Rear cover for a drone's camera head, please. It closes the plastic housing and is also the only thing that holds the camera, so the block and cover go in together from behind.

Datum is the housing's rear edge, on the lens axis. The housing there is 54 mm wide and 58 mm high outside with 13 mm corners, its walls 2 mm thick. The camera block, 36 × 44 mm, 79 mm long with its lens and 190 g, has its rear face exactly at the datum plane. It offers two M3 threads, 6 mm deep, 15 mm above and below the axis. The lens must stay centred in its hood within a few tenths.

When the head pitches, a gimbal arm passes close behind, so the cover's edge may stand out 3 mm at most. It meets rain, rotor wash and landing shocks of 3 g. We build 500 a year.

The cover has to locate, not just close. It is a 2 mm plate with the housing's own outline and a rim, 3 mm deep, that slips into the mouth with 0.1 mm a side. That play, with 0.2 mm more in the screw holes, keeps the lens within the few tenths asked, and the rim gives glue a path that rain must turn through.

The block sits flat on the plate's inner face, held by two M3 screws through 3.4 mm holes. At 3 g it weighs under 6 N, and its centre lies about 40 mm ahead of the plate at most, so a landing bends the plate with up to 240 N mm. Across 50 mm of plate that is 240 / (50 × 2² / 6) = 7 MPa, where ASA bears about 40, so 2 mm of plastic is ample. The rim's inside leaves more than 3 mm round the block.

I injection mould it in ASA, for the weather. The rim is 1.5 mm thick at its root, thinner than the plate, to avoid sink marks outside. It tapers 1° outside and 2° inside, so it leaves the mould cleanly. A 0.6 mm chamfer takes the sharp edge off the back. At 2 mm the plate stays within the 3 mm.

CAD program (build123d, mm):

```python
"""Camera back. The origin is where the gimbal's axes cross: the datum, on the lens axis at the housing's rear edge, lies at x = 8, y = 34, z = 0. The lens looks toward -y, and z is up."""

import math
from build123d import *

CLEAR = {3: 3.4, 4: 4.5, 5: 5.5}
SIDES = (1, -1)


def sin(degrees):
    return math.sin(math.radians(degrees))


def cos(degrees):
    return math.cos(math.radians(degrees))


CAMERA = (54, 68, 58)
CAMERA_X = 8
CAMERA_R = 13
CAMERA_WALL = 2
ZOOM_SCREWS = [(CAMERA_X, s * 15) for s in SIDES]
CUT = Mode.SUBTRACT


def outline(points, plane=Plane.XY):
    """A sketch through (x, y), or (x, y, corner radius)."""
    if sum(a[0] * b[1] - b[0] * a[1] for a, b in zip(points, [*points[1:], points[0]])) < 0:
        points = points[::-1]
    with BuildSketch(plane) as sketch:
        Polygon(*[p[:2] for p in points], align=None)
        for x, y, radius in [p for p in points if len(p) > 2]:
            fillet(sketch.vertices().sort_by_distance((x, y, 0))[0], radius)
    return sketch.sketch


def shifted(points, by, closed=True):
    """The same line of straights, moved to its left."""
    ends = [Vector(*p[:2]) for p in points]
    ways = [(b - a).normalized() for a, b in zip(ends, ends[1:] + ends[:closed])]
    pairs = zip([ways[-1 if closed else 0], *ways], [*ways, ways[-1]])
    return [tuple(p + Vector(-u.Y - v.Y, u.X + v.X) * (by / (1 + u.dot(v))))[:2] for p, (u, v) in zip(ends, pairs)]


def oblong(x0, x1, y0, y1, radius=0):
    return [(x, y, radius)[:3 if radius else 2] for x, y in ((x0, y0), (x1, y0), (x1, y1), (x0, y1))]


def centred(width, length, radius=0, at=(0, 0)):
    return oblong(at[0] - width / 2, at[0] + width / 2, at[1] - length / 2, at[1] + length / 2, radius)


def prism(points, start, end, plane=Plane.XY, mode=Mode.ADD, draft=0):
    """Extrudes an outline from one level of its plane to another; with draft it narrows on the way."""
    if draft:
        less = abs(end - start) * sin(draft) / cos(draft)
        far = [(*q, *[r - less for r in p[2:]]) for p, q in zip(points, shifted(points, less))]
        loft([outline(points, plane.offset(start)), outline(far, plane.offset(end))], ruled=True, mode=mode)
    else:
        extrude(outline(points, plane.offset(start)), end - start, dir=plane.z_dir, mode=mode)


def pierce(d, places, start, end, plane=Plane.XY):
    with BuildSketch(plane.offset(start)) as sketch:
        with Locations(*places):
            Circle(d / 2)
    extrude(sketch.sketch, end - start, mode=CUT)


def camera_section(inset=0):
    return centred(CAMERA[0] - 2 * inset, CAMERA[2] - 2 * inset, CAMERA_R - inset, (CAMERA_X, 0))


half = CAMERA[1] / 2
with BuildPart() as back:
    prism(camera_section(), -half - CAMERA_WALL, -half, Plane.XZ)
    chamfer(back.edges().group_by(Axis.Y)[-1], 0.6)
    prism(camera_section(CAMERA_WALL + 0.1), -half, 3 - half, Plane.XZ, draft=1)
    prism(camera_section(2 * CAMERA_WALL - 0.4), -half, 3 - half, Plane.XZ, CUT, draft=-2)
    pierce(CLEAR[3], ZOOM_SCREWS, -half - CAMERA_WALL, -half, Plane.XZ)

result = back.part
```
